Motor leads climb the inside wall of a robot joint's case, close to a spinning rotor, and must be kept off it at up to 80 °C. Heights are in mm from the floor of the case's 50.4 bore, which widens to 50.5 in a step at 14.4, with the rear plate above it from 14.5: the leads, six of 0.9 and two of 0.4 across, come outward along a channel 1.5 below the floor and rise in a groove 15 wide that is cut into the wall at 90°, out to radius 26.3; they are potted in both. The rotor is 49 across and starts at 1.6, and 1,500 joints are built a year.

Only 0.7 mm lies between rotor and wall, so the guard has to be a thin film that can't come loose. PET film of 0.25 mm leaves 0.45 mm to the rotor, insulates, and stands 80 °C.

A patch over the groove alone would have two free edges beside the leads. This guard lines the whole bore instead, over 359°, so the wall backs it nearly all round and it has one seam, opposite the leads. It is 14.3 mm long, ends 0.1 mm below the step, and has 0.2 mm to spare under the rear plate, which keeps it from climbing out.

At the bottom a notch of 34° and 1 mm adds to the channel's depth, which gives the leads an opening 2.5 mm high. The notch ends 0.6 mm short of the rotor's edge.

The strip is laser-cut flat, then curved hot over a form, so it keeps the bore's shape. That leaves it no spring to hold itself in place, so it is glued to the wall, from both sides of the groove round to the seam. Loose, it could slide into the seam's gap of 0.44 mm and flatten across the groove until it met the rotor. A glue line of up to 0.05 mm still leaves 0.4 mm to the rotor.

The model, in CadQuery:

```python
"""Lead guard. It stands on the bore's floor, z = 0. Its notch is centred on 179.5 degrees here; turn it by -89.5 to meet the groove at 90."""

import cadquery as cq

BODY_BORE = 50.4
GUARD_T, GUARD_ARC, GUARD_L, GUARD_NOTCH = 0.25, 359, 14.3, (34, 1)  # the notch: degrees, height


def tube(bore, outside, length, arc):
    """A plain ring that stands on z = 0, turned through arc degrees from +x."""
    return (
        cq.Workplane("XZ")
        .moveTo(bore / 2, 0)
        .rect((outside - bore) / 2, length, centered=False)
        .revolve(arc, (0, 0, 0), (0, 1, 0))
    )


bore = BODY_BORE - 2 * GUARD_T
notch = tube(bore - 1, BODY_BORE + 1, GUARD_NOTCH[1], GUARD_NOTCH[0]).rotate(
    (0, 0, 0), (0, 0, 1), (GUARD_ARC - GUARD_NOTCH[0]) / 2
)
guard = tube(bore, BODY_BORE, GUARD_L, GUARD_ARC).cut(notch)

result = guard
```
